Two uprights, 520 mm apart, stand on the 60 mm deep top of a clamp beam and carry the rails on which it slides up and down. Each takes a profile rail 20 mm wide and 320 mm long that starts 10 mm above the beam, with six M5 screws at 60 mm pitch, the first 20 mm up; the screws reach 11 mm past the rail's foot. The rail's foot lies 20 mm in front of the beam's centreline, and the ball blocks pass 4.6 mm clear of that plane. When wires are fed, each upright is pushed with up to 2.8 kN, 125 mm below the beam's top, while the lower ball block holds it 50 mm above. The two rails have to run parallel. Sixty a year.

Bending settles the depth. At the lower ball block the moment is 2800 N x 175 mm = 490 N m. A 30 x 40 mm S235 bar with its 40 mm in the direction of push sees about 70 MPa, even if a screw hole falls at that point. Forty millimetres also centres the bar on the beam.

It is 330 mm long, 10 mm more than the rail, so the weld at its foot stays clear of the rail's end.

Welding pulls such a bar out of line, so the seat is milled afterwards, together with its twin's, and the M5 holes are tapped 15 mm deep. A shoulder along one edge sets the rail straight. It is 3 mm high, which passes under the ball blocks with 1.6 mm to spare.

CAD program (FreeCAD, mm):

```python
"""Head upright. Y points up from the rail's middle, 170 mm above the beam; the rail's seat is z = 0, and the bar lies behind it, toward +Z."""

import FreeCAD as App
import Part
from FreeCAD import Vector

UP = Vector(0, 0, 1)
HEAD_STROKE = 150
UPRIGHT_W = 30
UPRIGHT_T = 40
UPRIGHT_SHOULDER = 3
UPRIGHT_THREAD = 15
TRACK_W = 20
TRACK_PITCH = 60
TRACK_FOOT = 10
TRACK_SPAN = 170


def pegs(d, length, places, way=UP):
    """Round stubs that start at each place and run along way."""
    return [Part.makeCylinder(d / 2, length, Vector(*place), way) for place in places]


def block(xs, ys, zs):
    return Part.makeBox(xs[1] - xs[0], ys[1] - ys[0], zs[1] - zs[0], Vector(xs[0], ys[0], zs[0]))


def about(size):
    return -size / 2, size / 2


def track_holes(stroke):
    """The screws of an upright's rail, from its middle."""
    count = (TRACK_SPAN + stroke) // TRACK_PITCH + 1
    return [(k - (count - 1) / 2) * TRACK_PITCH for k in range(count)]


stroke = HEAD_STROKE

ys = (-(TRACK_SPAN + stroke) / 2 - TRACK_FOOT, (TRACK_SPAN + stroke) / 2)
bar = block(about(UPRIGHT_W), ys, (0, UPRIGHT_T))
bar = bar.fuse(block((TRACK_W / 2, UPRIGHT_W / 2), ys, (-UPRIGHT_SHOULDER, 0))).removeSplitter()
bar = bar.cut(pegs(5, UPRIGHT_THREAD, [(0, y, 0) for y in track_holes(stroke)]))

result = bar
Part.show(result)
```
